Blades in a mulching head are reached through a hatch in its hood. This part is the base of the hatch's removable cover.

Measured from the hatch's centre:
- The hatch is 88 mm front to back and 590 mm across, with 10 mm corners.
- The hood has six M6 threads: 60 mm ahead and 60 mm behind, each at 0 and 310 mm to either side.
- The hood is flat for only 69 mm ahead and 78 mm behind.
- A shallow sheet cap, 104 x 606 mm outside, stands on this part and closes it above.
- Stones leave the blades at up to 47 m/s.
- A dealer takes the cover off to change blades, so it must stay flat.
- One per machine, 300 machines a year.

The cover must lie flat on the hood and stay flat after its cap is welded on, so the base is a closed ring of 3 mm S235. Thin cap sheet alone would lift between the screws.

The flat of the hood sets the outside: 136 mm front to back ends just before the front bend. Across, it is 644 mm. The opening repeats the hatch at 88 x 590 mm, so nothing narrows the way to the blades. That leaves 24 mm of ring at front and rear and 27 mm at the ends.

Six 6.6 mm holes match the hood's threads. A 10 mm cap-screw head at 60 mm stands 3 mm clear of the cap's wall, so a key reaches it from above. Everything is cut in one pass on the laser, with no fold.

The model, in CadQuery:

```python
"""Cover frame."""

import cadquery as cq

SIDES = (-1, 1)  # front, rear
CLEAR = {4: 4.5, 6: 6.6, 8: 9, 10: 11, 12: 13, 16: 16.5, 20: 20.5}  # holes for bolts
COVER = (136, 644, 3)
COVER_SCREWS = (120, 620)
HATCH = (88, 590)

COVER_HOLES = [(a * COVER_SCREWS[0] / 2, b * COVER_SCREWS[1] / 2) for a in SIDES for b in (-1, 0, 1)]

hatch = cq.Workplane("XY").rect(*HATCH).extrude(COVER[2]).edges("|Z").fillet(10)
holes = cq.Workplane("XY").pushPoints(COVER_HOLES).circle(CLEAR[6] / 2).extrude(COVER[2])

frame = (
    cq.Workplane("XY")
    .rect(COVER[0], COVER[1])
    .extrude(COVER[2])
    .edges("|Z")
    .fillet(10)
    .cut(hatch)
    .cut(holes)
)

result = frame
```
